A 60 x 60 x 25 mm fan stands between two fin stacks, with one of these brackets on each face; 40,000 a year. The datum is the mounting surface under the fan's centre, x along the air. The fan's face is at x 12.5, its axis 31.2 up, its bore 57 wide, and its 4.3 mm holes are on 50 x 50. The fins begin at x 17.2, spread to y ±36.2 and end 60.6 up; air must not slip back between fan and fins. M3 threads are at (9, ±33.3), driven from above past the fan. The mounting surface ends at y ±36.3, and a copper sheet occupies it within y ±20.5 and, for x below 4.5, out to y ±33.

One bent sheet can hold the fan and close the gap round it. It is 0.61 mm DC01 steel, pierced and bent in a progressive die and then coated black.

The plate lies on the fan's face. Its opening, 55.6 x 53.4 mm with 22 mm corners, leaves nearly 4 mm of metal beside each 4.1 mm rivet hole. Wings flare out at 35° on both sides, and a lip does the same job on top. All end about 0.5 mm from the fins, close enough to stop most of the backflow without touching.

Two feet turn in under the fan, outside the copper sheet, and reach past the fan's side, so that a slim driver comes straight down on the screws. Their holes are slots, 4 x 3.4 mm, long in x to take up scatter in fan thickness and bends. Bends have a 0.6 mm inside radius, about one sheet thickness.

CAD program (CadQuery, mm):

```python
"""Fan bracket. Stands on the fan's +x face; its wings and lip flare out to the fins.

Heights count from 3.9 below the mounting surface, which is at WELL_Z.
"""

from math import cos, radians, sin
import cadquery as cq

SCREW_X = 9
SCREW_Y = 33.3
WELL_Z = 3.9
FAN_S = 60
FAN_T = 25
FAN_P = 50
SHEET, BEND_R = 0.61, 0.6
WING_Y, WING_ANGLE, WING_L, WING_Z0, WING_Z1 = 29.3, 35, 6.1, 6.4, 63  # wings and lip stop 0.5 short of the fins
LIP_TOP, LIP_X, LIP_Y0, LIP_Y1, LIP_END = 64.6, 16.7, 28.6, 34.6, 0.6
FOOT_X0, FOOT_X1, FOOT_Y0, FOOT_Y1, FOOT_R, FOOT_HOLE, FOOT_SLOT = 5.5, 11.8, 21, 35.9, 1.5, 3.4, 4
AIR_W, AIR_H, AIR_R, RIVET_HOLE = 55.6, 53.4, 22, 4.1
FAN_Z = WELL_Z + SHEET + BEND_R + FAN_S / 2

face, back, outer = FAN_T / 2, FAN_T / 2 + SHEET, BEND_R + SHEET
c, s = cos(radians(WING_ANGLE)), sin(radians(WING_ANGLE))

# plate and wings, +y half
plate = (
    cq.Workplane("XY", origin=(0, 0, WING_Z0))
    .moveTo(face, 0)
    .lineTo(face, WING_Y)
    .tangentArcPoint((outer * (1 - c), outer * s))
    .line(WING_L * s, WING_L * c)
    .line(SHEET * c, -SHEET * s)
    .line(-WING_L * s, -WING_L * c)
    .tangentArcPoint((-BEND_R * (1 - c), -BEND_R * s))
    .lineTo(back, 0)
    .close()
    .extrude(WING_Z1 - WING_Z0)
)

# lip
lip = (
    cq.Workplane("XZ")
    .moveTo(face, WING_Z1)
    .lineTo(back, WING_Z1)
    .lineTo(back, LIP_TOP - outer)
    .tangentArcPoint((BEND_R, BEND_R))
    .lineTo(LIP_X, LIP_TOP - SHEET)
    .lineTo(LIP_X, LIP_TOP)
    .lineTo(face + outer, LIP_TOP)
    .tangentArcPoint((-outer, -outer))
    .close()
    .extrude(-LIP_Y0)
)
lip_end = (
    cq.Workplane("XY", origin=(0, 0, LIP_TOP))
    .polyline([
        (face + outer, 0),
        (LIP_X, 0),
        (LIP_X, LIP_Y1),
        (LIP_X - LIP_END, LIP_Y1),
        (face + outer, LIP_Y0),
    ])
    .close()
    .extrude(-SHEET)
)

# feet
foot_bend = (
    cq.Workplane("XZ", origin=(0, FOOT_Y0, 0))
    .moveTo(back, WING_Z0)
    .lineTo(face, WING_Z0)
    .lineTo(face, WELL_Z + outer)
    .tangentArcPoint((-BEND_R, -BEND_R))
    .lineTo(FOOT_X1, WELL_Z + SHEET)
    .lineTo(FOOT_X1, WELL_Z)
    .lineTo(back - outer, WELL_Z)
    .tangentArcPoint((outer, outer))
    .close()
    .extrude(FOOT_Y0 - LIP_Y0)
)
# the slot takes up the scatter of fan and bend
slot = cq.Workplane("XY", origin=(SCREW_X, SCREW_Y, WELL_Z)).slot2D(FOOT_SLOT, FOOT_HOLE).extrude(SHEET)
foot = (
    cq.Workplane("XY", origin=(FOOT_X0, FOOT_Y0, WELL_Z))
    .box(FOOT_X1 - FOOT_X0, FOOT_Y1 - FOOT_Y0, SHEET, centered=False)
    .edges("|Z and (<X or >Y)")
    .fillet(FOOT_R)
    .cut(slot)
)

# air opening and rivet holes
openings = (
    cq.Workplane("YZ", origin=(face, 0, FAN_Z))
    .placeSketch(
        cq.Sketch()
        .rect(AIR_W, AIR_H)
        .vertices()
        .fillet(AIR_R)
        .reset()
        .rarray(FAN_P, FAN_P, 2, 2)
        .circle(RIVET_HOLE / 2)
    )
    .extrude(SHEET)
)

bracket = (
    plate.union(lip)
    .union(lip_end)
    .union(foot_bend)
    .union(foot)
    .mirror("XZ", union=True)
    .cut(openings)
    .clean()
)

result = bracket
```
